- Dark band across a sweeper's nose, between front shell and roof, through which a four-lens camera looks.
- Datum: machine's middle x = 0; z up from the road.
- The front shell ends at z = 1,132; this part is bonded to its outside. The roof's lower edge is near z = 1,196 and must stay free, so that the nose comes off alone.
- Surface to lie on, at z = 1,130: an arc through (±400, -649) and (0, -734), corners rounded by 135 mm, leaning back above.
- Lenses 16 mm across pass through at x = ±36 and ±108, z = 1,183.
- A camera housing, 306 mm wide, is bonded in front. Its two bosses, 13.2 mm thick, pass through at x = ±70, z = 1,143.
- Wings at both ends: stay inside a line from x = ±382 at z = 1,112 to ±293 at z = 1,206.
- Rain and sun. 200 a year.

- **Form:** a 3 mm skin that follows the nose, with 0.1 mm for glue. It has a bonding face on both sides, the shell behind and the housing in front, so I mould it in black ABS and leave it unpainted. Bare ABS turns chalky and brittle in the sun, so it must be a UV-stabilised grade, coloured with carbon black.
- **Height:** it runs from z = 1,112 to 1,205 in the middle. That gives a 20 mm lap on the shell, and covers the roof's edge by about 9 mm, where it is left unglued. The lower edge curves up by 15 mm toward the ends, where the lap shrinks to 5 mm; the middle does most of the holding.
- **Ends:** 732 mm apart at the bottom and 584 mm at the top, they follow the wings with a gap of about 2 mm. They also lean 5° from the mould's forward pull, because the skin bends round the nose there.
- **Holes:** 18 mm for the lenses, which are fixed to the frame and need 1 mm all round, and 14 mm for the bosses. All six point straight forward, along the pull, so the mould needs no slides.

The model, in FreeCAD:

```python
"""Visor."""

import math

import FreeCAD as App
import Part
from FreeCAD import Vector

SIDES = (1, -1)
BOND = 0.1
HULL = [(60, 462, 436, 446, -772, 845), (440, 470, 446, 450, -797, 852), (820, 463, 430, 444, -769, 852), (1130, 450, 400, 433, -734, 848), (1440, 430, 358, 412, -690, 816)]
NOSE_SAG, TAIL_SAG, NOSE_R, TAIL_R = 85, 90, 135, 80
STRIP_T = 3
VISOR_LOW, VISOR_HIGH, VISOR_HALF, VISOR_TOP_HALF = 1112, 1205, 366, 292
LENS_X, LENS_Z, LENS_D, BLOCK_SCREW = (-108, -36, 36, 108), 1183, 16, (70, 1143)


def across(p):
    """The same point on the other side of the body."""
    return Vector(-p.x, p.y, p.z)


def unit(v):
    return v * (1 / v.Length)


def arc(a, b, centre):
    """The shorter arc from a to b."""
    middle = centre + unit((a - centre) + (b - centre)) * (a - centre).Length
    return Part.Arc(a, middle, b).toShape()


def line(a, b):
    return Part.LineSegment(a, b).toShape()


def corner_centre(c1, c2, corner, r):
    """Centre of the fillet inside two circles that meet at a corner."""
    r1, r2 = c1.Radius - r, c2.Radius - r
    between = c2.Center - c1.Center
    d = between.Length
    u = unit(between)
    along = (r1**2 - r2**2 + d**2) / (2 * d)
    off = math.sqrt(r1**2 - along**2)
    foot = c1.Center + u * along
    normal = Vector(-u.y, u.x, 0)
    return min((foot + normal * (s * off) for s in SIDES), key=lambda p: (p - corner).Length)


def plan(z, half, nose, tail, front, rear, inset):
    y0, y1 = front + NOSE_SAG, rear - TAIL_SAG
    nose_corner, tail_corner = Vector(nose, y0, z), Vector(tail, y1, z)
    front_c = Part.Circle(across(nose_corner), Vector(0, front, z), nose_corner)
    side_c = Part.Circle(nose_corner, Vector(half, 100, z), tail_corner)
    rear_c = Part.Circle(tail_corner, Vector(0, rear, z), across(tail_corner))
    nose_f = corner_centre(front_c, side_c, nose_corner, NOSE_R)
    tail_f = corner_centre(rear_c, side_c, tail_corner, TAIL_R)

    # Ends of the fillets, moved in with the outline
    a = nose_f + unit(nose_f - front_c.Center) * (NOSE_R - inset)
    b = nose_f + unit(nose_f - side_c.Center) * (NOSE_R - inset)
    c = tail_f + unit(tail_f - side_c.Center) * (TAIL_R - inset)
    d = tail_f + unit(tail_f - rear_c.Center) * (TAIL_R - inset)
    return Part.Wire([
        arc(across(a), a, front_c.Center),
        arc(a, b, nose_f),
        arc(b, c, side_c.Center),
        arc(c, d, tail_f),
        arc(d, across(d), rear_c.Center),
        arc(across(d), across(c), across(tail_f)),
        arc(across(c), across(b), across(side_c.Center)),
        arc(across(b), across(a), across(nose_f)),
    ])


def hull(inset=0):
    """The body's outer form, or the same form so far further in."""
    return Part.makeLoft([plan(*row, inset) for row in HULL], True, False, False, 8)


END_Y = -670
END_LEAN = 5
VISOR_Y = (-650, -750)
VISOR_R = 4


def drawn_in(y, degrees):
    return (END_Y - y) * math.tan(math.radians(degrees))


def visor_outline(y):
    half, top_half = VISOR_HALF - drawn_in(y, END_LEAN), VISOR_TOP_HALF - drawn_in(y, END_LEAN)
    low, high = Vector(half, y, VISOR_LOW + 15), Vector(top_half, y, VISOR_HIGH)
    radius = (half**2 + 15**2) / (2 * 15)
    centre = Vector(0, y, VISOR_LOW + radius)

    # Both fillet centres lie on the side line moved in by the radius
    u = unit(high - low)
    inward = Vector(-u.z, 0, u.x) * VISOR_R
    start = low + inward
    w = start - centre
    wu = w.dot(u)
    low_f = start + u * (-wu - math.sqrt(wu**2 - w.dot(w) + (radius - VISOR_R)**2))
    high_f = start + u * ((VISOR_HIGH - VISOR_R - start.z) / u.z)

    a = low_f + unit(low_f - centre) * VISOR_R
    b = low_f - inward
    c = high_f - inward
    d = high_f + Vector(0, 0, VISOR_R)
    return Part.Wire([
        arc(across(a), a, centre),
        arc(a, b, low_f),
        line(b, c),
        arc(c, d, high_f),
        line(d, across(d)),
        arc(across(d), across(c), across(high_f)),
        line(across(c), across(b)),
        arc(across(b), across(a), across(low_f)),
    ])


def drill(d, places, depth):
    """Holes to cut, so deep from each place towards the back."""
    return [Part.makeCylinder(d / 2, depth, place, Vector(0, 1, 0)) for place in places]


visor = Part.makeLoft([visor_outline(y) for y in VISOR_Y], True, True)
visor = visor.common(hull(-STRIP_T - BOND))
visor = visor.cut(hull(-BOND))
holes = drill(LENS_D + 2, [Vector(x, VISOR_Y[1], LENS_Z) for x in LENS_X], 40)
holes += drill(14, [Vector(s * BLOCK_SCREW[0], VISOR_Y[1], BLOCK_SCREW[1]) for s in SIDES], 40)
for hole in holes:
    visor = visor.cut(hole)

result = visor
Part.show(result)
```
